Please design the swinging gear of a pneumatic indexing table. A rack turns it 60 degrees and back, 40 times a minute, and a pawl in it pushes the index ring forward.

Heights are from the washer it stands on, radii from its axis:
- Bearing: drawn-cup needle bearing, 42 mm outside, 20 long, pressed in; journal 35.
- Rack: module 1.25, 20 degrees, pitch line at 37.5 mm, teeth up to height 12; 643 N at 8 bar.
- Pawl: 10.9 wide, 11.5 high, underside at 11.5. It slides radially, its back between radii 28 and 22.5, where its spring bears. A tooth is centred on its line.
- Index ring: bore 70 from height 12.5, ceiling at 24.5. A loose 1 mm washer lies under the ceiling; leave 0.3 mm of play.
- Lock plunger: at height 17.5, reaching in to radius 32.5 when worn, up to 7.2 thick. It stays there while the gear returns.

Greased; 300 a year.

A pitch radius of 37.5 mm at module 1.25 gives 60 teeth. They are 11 mm high, so the rack's 643 N bends them with about 643 / (11 x 1.25 x 0.42) = 111 N/mm². Wear matters more: teeth and pawl guide rub at every swing. I take 31CrMoV9, turned, hobbed, milled and nitrided, which hardens the surface with little distortion.

Above the teeth the body narrows to 69 mm. It turns inside the 70 mm ring, and lies 1.4 mm below the tooth roots, so the hob can run out over it. The total height of 23.2 mm leaves the play asked for.

The pawl's slot is 11 mm wide and open at the top, for milling and for fitting the pawl. A 3 mm cross slot clears its inner corners, so the pawl's back can reach the wall. Behind that wall 1.5 mm remains to the bearing seat.

A groove 8.5 mm high and 64 mm in diameter runs right round, because the gear swings past the seated plunger. A groove of 7.5 mm and 65 mm would be too tight for a worn plunger: the tip, at radius 32.5, would touch the groove's floor, and the 0.15 mm left above and below the plunger would be less than the 0.3 mm by which the gear can rise. The larger groove leaves 0.5 mm at the tip and at least 0.35 mm above and below.

CAD program (build123d, mm):

```python
"""Pinion. The top of the washer it stands on, height 0 in the brief, is at z = 16.5 here."""

from math import acos, cos, degrees, pi, radians, sin, tan
from build123d import *

def steps(z, *rows, inside=False):
    """Section (d, z) of a stepped round from z upward. A row: d, its end, chamfers at its start and end."""
    points, side = [], 2 if inside else -2
    for d, end, *chamfers in rows:
        a, b = (*chamfers, 0, 0)[:2]
        points += [(d + side * a, z), (d, z + a), (d, end - b), (d + side * b, end)]
        z = end
    return list(dict.fromkeys((round(d, 6), round(z, 6)) for d, z in points))


def polar(r, *angles):
    return [(r * cos(radians(a)), r * sin(radians(a))) for a in angles]


MODULE = 1.25
TEETH = 60
BACKLASH = 0.1
PITCH_R = MODULE * TEETH / 2
JOURNAL = 35
FLANGE_TOP = 15.5
WASHER_T = 1
PINION_Z, GEAR_TOP, PINION_TOP, CARRIER_D = FLANGE_TOP + WASHER_T, 27.5, 39.7, 69
NEEDLE_D = 42
PINION_SEAT = 37
NEEDLE_SEAT = NEEDLE_D - 0.02
PINION_OUT = steps(PINION_Z, (2 * (PITCH_R + MODULE), GEAR_TOP), (CARRIER_D, PINION_TOP, 0, 0.3))
PINION_IN = steps(PINION_Z, (NEEDLE_SEAT, PINION_SEAT, 0.5), (JOURNAL + 1, PINION_TOP), inside=True)
PAWL_Z = 28
GUIDE_W = 11
GUIDE_BACK = 22.5
GUIDE_CORNER = 3  # a cross slot clears the guide's corners
LOCK_Z = 34
LOCK_TIP = 33.5
TIP_GROOVE = (2 * (LOCK_TIP - 1.5), LOCK_Z - 4.25, 8.5)  # round the pinion, 1.5 deeper than the tip of the unworn lock plunger at LOCK_TIP, 0.5 deeper than the worn one's


def turn(outside, inside=(), grooves=(), mode=Mode.ADD):
    """Revolves a section about z and cuts its grooves (d, z, width)."""
    inside = inside or [(0, outside[0][1]), (0, outside[-1][1])]
    with BuildSketch(Plane.XZ) as section:
        Polygon(*dict.fromkeys((d / 2, z) for d, z in [*outside, *inside[::-1]]), align=None)
        for d, z, width in grooves:
            with Locations((d / 2, z)):
                Rectangle(5, width, align=Align.MIN, mode=Mode.SUBTRACT)
    return revolve(section.sketch, Axis.Z, mode=mode)


def both_sides(half):
    return [(x, -y) for x, y in half] + half[::-1]


def flank(r):
    """The point at radius r on a 20 degree involute, beside a gap that lies on +x."""
    pressure = radians(20)
    roll = acos(PITCH_R * cos(pressure) / r)
    half_gap = (pi * MODULE / 2 + BACKLASH) / (2 * PITCH_R) + tan(roll) - roll - tan(pressure) + pressure
    return polar(r, degrees(half_gap))[0]


gap = both_sides([flank(PITCH_R + k * MODULE) for k in (-1.25, 0, 1.1)])
with BuildPart() as p:
    turn(PINION_OUT, PINION_IN, [TIP_GROOVE])
    with BuildSketch(mode=Mode.PRIVATE) as tooth_gap:
        with BuildLine():
            ThreePointArc(*gap[:3])
            Line(*gap[2:4])
            ThreePointArc(*gap[3:])
            Line(gap[5], gap[0])
        make_face()
    with BuildSketch(), PolarLocations(0, TEETH, 180 / TEETH):
        add(tooth_gap.sketch)
    extrude(amount=GEAR_TOP, mode=Mode.SUBTRACT)
    with BuildSketch(Plane.XY.offset(PAWL_Z)), Locations((GUIDE_BACK + GUIDE_CORNER / 2, 0)):
        Rectangle(20, GUIDE_W, align=(Align.MIN, Align.CENTER))
        SlotCenterToCenter(GUIDE_W, GUIDE_CORNER, rotation=90)
    extrude(amount=PINION_TOP - PAWL_Z, mode=Mode.SUBTRACT)

result = p.part
```
